- Job: indicate temperature on a white dial, readable from 1 m, while a motorcycle engine shakes it.
- Radii from the shaft's axis; heights from the dial's face.
- Dial marks: from 11.9 to 14.9 mm radius.
- Cup wall: 16 mm radius.
- Hub: a flange 3.7 mm across bears down on the front face at 2.2 mm height. A 2.0 mm shank passes through and is upset behind to 2.6 mm.
- Window: underside at 4.4 mm height.
- The gauge hangs with its dial upright, and the drive is a very weak spring, so gravity must not turn the pointer.
- Silicone oil covers 70% of the dial and should damp the swing.
- Needed: 10,000 a year.

A weak drive wants little weight, and balance. The pointer is blanked from 0.2 mm aluminium 5052 and painted black against the white dial.

The needle tapers from 1.15 mm at the axis to 0.35 mm near its point, and reaches 14.1 mm, well into the marks. Opposite it a fan-shaped tail reaches 6.55 mm. The tail does two jobs: its broad face drags in the oil, and it balances the needle. The first moments of area are about 64 mm³ for the needle's side and 69 mm³ for the tail's, so with the hub's weight added the centre of mass lies roughly 0.07 mm off the axis.

A round boss of 4.4 mm backs the hub's flange, with a 2.1 mm hole for the shank. The tail's corners are rounded to 0.7 mm and the point to 0.1 mm, which also suits the blanking die.

The part in FreeCAD (millimetres):

```python
"""Pointer. z = 0 is its back face, 2 mm above the dial's face."""

import FreeCAD as App
import Part
from FreeCAD import Vector

POINTER_T, POINTER_REACH, POINTER_BOSS_D, POINTER_HOLE = 0.2, 14.2, 4.4, 2.1
NEEDLE_ROOT_W, NEEDLE_TIP_W, POINT_L, POINT_R = 1.15, 0.35, 0.3, 0.1
TAIL_REACH, TAIL_R = 6.55, 0.7
TAIL_FLANK = [(1.9, 0.8), (4, 1.45), (6, 2.6)]  # the fan balances the needle and drags in the oil


def edges_at_x(shape, x):
    return [e for e in shape.Edges if abs(e.CenterOfMass.x - x) < 1e-4]


root, middle, corner = [Vector(x, y, 0) for x, y in TAIL_FLANK]
root_m, middle_m, corner_m = [Vector(x, -y, 0) for x, y in TAIL_FLANK]
needle = Part.makePolygon([
    root_m,
    Vector(0, -NEEDLE_ROOT_W / 2, 0),
    Vector(POINT_L - POINTER_REACH, -NEEDLE_TIP_W / 2, 0),
    Vector(-POINTER_REACH, 0, 0),
    Vector(POINT_L - POINTER_REACH, NEEDLE_TIP_W / 2, 0),
    Vector(0, NEEDLE_ROOT_W / 2, 0),
    root,
])
tail = [
    Part.Arc(root, middle, corner).toShape(),
    Part.Arc(corner, Vector(TAIL_REACH, 0, 0), corner_m).toShape(),
    Part.Arc(corner_m, middle_m, root_m).toShape(),
]
outline = Part.Wire(needle.Edges + tail)
blank = Part.Face(outline).extrude(Vector(0, 0, POINTER_T))
blank = blank.makeFillet(TAIL_R, edges_at_x(blank, corner.x))
blank = blank.makeFillet(POINT_R, edges_at_x(blank, -POINTER_REACH))

boss = Part.makeCylinder(POINTER_BOSS_D / 2, POINTER_T)
hole = Part.makeCylinder(POINTER_HOLE / 2, POINTER_T)

result = blank.fuse(boss).cut(hole).removeSplitter()
Part.show(result)
```
